- Closes the end of an upright cooling-water pipe for good.
- The pipe is stainless, 60.3 mm outside with a wall of 8, and its end is cut square. Datum: that end face.
- Three such ends on each machine, two facing up and one facing down.
- Water at 3 bar; a safety valve opens at 4.5 bar.
- Indoors, at room temperature up to about 60 °C. Nothing is ever connected to this end, and nobody needs to open it.
- 18 are needed each year.

A threaded plug could leak and would never be undone, so this is a plain disc that is welded on. At 18 a year it is turned from 304L bar, the pipe's own family, in one short job.

The disc is 60.3 across, flush with the pipe, and 4 thick. Under it a spigot of 41.5, 3 long, drops into the bore and keeps the cap from sliding off sideways while it is tacked. The bore of 44.3 is only nominal: a mill tolerance of 10% on the wall of 8 moves it by 1.6 either way, and 1% on the outside by another 0.6, so it may be anything from 42.1 to 46.5. A spigot of 44.1, close in the nominal bore, would be 2.0 too big for the smallest; this one enters it with 0.6 to spare. In the widest it has 5 of play and can't centre the cap, so the welder sets the disc flush with the pipe's outside by a straightedge before tacking it. The disc's top edge and the spigot's tip are chamfered by 0.5.

Even counting only the 4 mm, and taking the disc as simply supported on the widest bore, the stress at 4.5 bar is 1.24 x 0.45 x 23.25² / 4² = 19 MPa.

The model, in CadQuery:

```python
"""Water cap."""

import cadquery as cq

PLUG_Z = (-3, 4)
WATER_D = 60.3
WATER_WALL = 8
BORE_LESS = 2.2  # the mill may leave the bore so much smaller: 10% on the wall, 1% on the outside

d = WATER_D
wall = WATER_WALL

spigot, (tip, top) = d - 2 * wall - BORE_LESS - 0.6, PLUG_Z  # it enters every pipe; the rim centres the cap

result = (
    cq.Workplane("XY")
    .circle(d / 2)
    .extrude(top)
    .faces(">Z")
    .edges()
    .chamfer(0.5)
    .union(
        cq.Workplane("XY", origin=(0, 0, tip))
        .circle(spigot / 2)
        .extrude(-tip)
        .faces("<Z")
        .edges()
        .chamfer(0.5)
    )
)
```
